On top of a toy car's tower lie two beams side by side, and a single post for the solar panel has to stand midway between them. Design the piece that joins the three. With the beams' top face as z = 0, their 8 mm holes are at x = ±5 mm, and the post's 8 mm hole comes down over x = 0; each hole has a 7.84 mm bead 3.1 to 3.4 mm deep. Post and panel weigh about 7 g, but a child's push of some 25 N per peg is the real load. The child also takes it off again, with a small lever if need be. The yearly need is 50,000.

The upper hole lies between the lower two, so the pegs can't share one axis and a plate has to carry them. It is 2 mm thick and 20 × 10 mm with round ends, the outline of two grid places.

One peg stands on top at the centre and two hang below at x = ±5. Each is hollow and slit, 4.8 mm long, with a 7.9 mm body and an 8.12 mm collar that springs 0.14 mm a side past the bead. ABS takes that bending again and again.

It is injection moulded and parted in the plate. The pins in the pegs' bores draw back first, so that the collars can give as they leave the mould. A notch 2.5 mm wide and 0.5 mm deep at each end of the underside lets the lever in, because two pegs hold harder than one.

The part in CadQuery (millimetres):

```python
"""Two-to-one adapter."""

import math
import cadquery as cq

PITCH = 10
HALF = PITCH / 2
HOLE = 8  # the kit's peg hole
LEAD = 0.3  # lead-in of holes, pegs and sockets
PLAY = 0.1  # of every rigid face in its hole or socket
BEAD_D = 0.98 * HOLE  # as much as ABS strips from a core pin
BEAD_RAMP = 2.5
BEAD_CREST = (3.1, 3.4)
PEG_D, NECK_D = HOLE - PLAY, BEAD_D - PLAY
PEG_L, PEG_BORE = 4.8, 5.8
PEG_SLIT, SLIT_ROOT = 1.2, 0.4  # width, and where it begins
COLLAR_D = HOLE + 0.12  # drawn into the hole, so that a peg doesn't rattle or swivel; it springs in 0.14 a side over the bead
COLLAR_W, COLLAR_CREST = 3.2, (3.65, 4)  # it stands only on the four corners beside the slit, which give
DRAFT = 0.8
TAPER = math.tan(math.radians(DRAFT))
PRY_W, PRY_DEEP = 2.5, 0.5  # notches for the separator lever
PLATE_T = 2
UP = (True, True, False)


def turned(points):
    """The solid of a (radius, z) outline about z."""
    return cq.Workplane("XZ").polyline(points).close().revolve(360, (0, 0, 0), (0, 1, 0))


def peg(slit_root=SLIT_ROOT):
    """The kit's hollow peg, standing on z = 0 and slit along x: root, neck and collar."""
    r, neck, collar, bore = PEG_D / 2, NECK_D / 2, COLLAR_D / 2, PEG_BORE / 2
    root, nose, tip = BEAD_RAMP - LEAD, PEG_L - LEAD, neck - LEAD / 3
    pin = turned([(bore + LEAD, BEAD_CREST[1]), (neck, BEAD_CREST[1]), (collar, COLLAR_CREST[0]), (collar, COLLAR_CREST[1]), (tip, PEG_L), (bore + LEAD, PEG_L)])
    pin = pin.intersect(cq.Workplane("XY").box(PITCH, COLLAR_W, PEG_L, centered=UP))
    pin = pin.union(turned([(bore, -PLAY), (r + TAPER * (root + PLAY), -PLAY), (r, root), (neck + TAPER * (BEAD_CREST[1] - BEAD_RAMP), BEAD_RAMP),
                            (neck - TAPER * (nose - BEAD_CREST[1]), nose), (tip, PEG_L), (bore + TAPER * PEG_L, PEG_L)]))
    return pin.cut(cq.Workplane("XY", origin=(0, 0, slit_root)).box(PITCH, PEG_SLIT, PEG_L, centered=UP))


upper = peg()
lower = upper.rotate((0, 0, 0), (1, 0, 0), 180)

result = (
    cq.Workplane("XY")
    .slot2D(2 * PITCH, PITCH)
    .extrude(PLATE_T)
    .cut(cq.Workplane("XY").pushPoints([(-PITCH, 0), (PITCH, 0)]).box(2 * PRY_DEEP, PRY_W, 2 * PRY_DEEP))
    .union(upper.translate((0, 0, PLATE_T)))
    .union(lower.translate((-HALF, 0, 0)))
    .union(lower.translate((HALF, 0, 0)))
)
```
